Beside its piston rod, a compact air cylinder has two slim rods that stop the tool plate from turning. Design that rod. z = 0 is its end in the plate.

- Plate: seat 1.2 deep, 5.1 x 6.1 with rounded corners. An M4 screw from the front enters 6.5 mm, and the rod must not turn while it is driven.
- Bush: 16 long, bore 6.00, play about 0.03. At full extension it spans z = 36.9 to 52.9, and the rod should fill as much of it as possible.
- Retracted, the rod runs back into a 7 mm channel, where a fixed screw stands at z = 53.9. The end stop can give 0.4.
- Load at full extension: 16 N across the rod at the plate, and 10 N acting 8 mm ahead of the plate's rear face.
- Greased once; damp air; 20,000 a year.

The length is caught between two limits: long enough to fill the bush when extended, short enough to miss the screw when retracted. At 52.7 it leaves 15.8 in the bush and 1.2 before the screw, 0.8 with the stop squeezed.

The rod is ground centreless to 5.97 from bright 303 bar, which gives the 0.03 of play and doesn't rust where the grease is thin. Bending is worst at the bush's mouth. The two loads give 16 × 35.7 + 10 × 43.7 = 1010 N mm if they add up, and on 20.9 mm³ that is 48 MPa.

Two flats, 5 across and 1.4 long, key the rod in the plate's seat, so nobody has to grip the ground surface. The blind M4 has 8 mm of full thread for the screw's 6.5. The free end has a 30° cone, 0.6 long, to find the bush.

The model, in build123d:

```python
"""Guide rod. z runs from the tapped end to the free end."""

import math
from build123d import *

PITCH = {4: 0.7, 5: 0.8, 6: 1, 8: 1}  # of each thread; the M8 is fine
CORE = {m: round(m - p, 1) for m, p in PITCH.items()}
DRILL_POINT = 118
CARBIDE_POINT = 140
TAP_LEAD, CHIP_ROOM = 2.5, 1.5  # pitches beyond the full thread of a blind hole, and beyond the tap
EDGE = 0.15  # edge break
RUN_FIT = 0.03  # comes off the three rods
SEAL_LEAD, SEAL_LEAD_ANGLE = 0.6, 30  # length of the free end's cone, and its angle to the axis
GUIDE_M = 4
GUIDE_D, GUIDE_ROD_L = 6, 52.7  # extended, 15.8 of it stay in the bush
GUIDE_AF, GUIDE_FLAT_L = 5, 1.4
GUIDE_THREAD_L = 8
SEAL_LEAD_R = SEAL_LEAD * math.tan(math.radians(SEAL_LEAD_ANGLE))


def section(points):
    """A half section (radius, height) to revolve about Z."""
    with BuildSketch(Plane.XZ, mode=Mode.PRIVATE) as sketch:
        with BuildLine():
            Polyline(*points, close=True)
        make_face()
    return sketch.sketch


def point_length(d, angle=DRILL_POINT):
    return d / 2 * math.tan(math.radians(90 - angle / 2))


def tap_depth(m, thread_l):
    return thread_l + TAP_LEAD * PITCH[m]


def core_depth(m, thread_l):
    return tap_depth(m, thread_l) + CHIP_ROOM * PITCH[m]


def blind_thread(m, thread_l, angle=DRILL_POINT):
    """The section of a countersunk blind hole that goes up from the origin, with thread_l of full thread."""
    tapped, drilled = tap_depth(m, thread_l), core_depth(m, thread_l)
    point = drilled + point_length(CORE[m], angle)
    return section([(0, 0), (m / 2 + EDGE, 0), (m / 2, EDGE), (m / 2, tapped), (CORE[m] / 2, tapped), (CORE[m] / 2, drilled), (0, point)])


def flats(across):
    """What two flats take off a rod."""
    with BuildSketch(mode=Mode.PRIVATE) as sketch:
        with PolarLocations(across / 2, 2):
            Rectangle(across, across, align=(Align.MIN, Align.CENTER))
    return sketch.sketch


def rims(part, z, *diameters):
    """The round edges of these diameters at height z."""
    level = part.edges().filter_by(GeomType.CIRCLE).filter_by_position(Axis.Z, z - 0.001, z + 0.001)
    return [edge for edge in level if any(abs(2 * edge.radius - d) < 0.001 for d in diameters)]


rod_r = (GUIDE_D - RUN_FIT) / 2
with BuildPart() as rod:
    revolve(section([(0, 0), (rod_r, 0), (rod_r, GUIDE_ROD_L - SEAL_LEAD), (rod_r - SEAL_LEAD_R, GUIDE_ROD_L), (0, GUIDE_ROD_L)]), Axis.Z)
    chamfer(rims(rod, 0, 2 * rod_r), EDGE)
    revolve(blind_thread(GUIDE_M, GUIDE_THREAD_L, CARBIDE_POINT), Axis.Z, mode=Mode.SUBTRACT)
    extrude(flats(GUIDE_AF), GUIDE_FLAT_L, mode=Mode.SUBTRACT)

result = rod.part
```
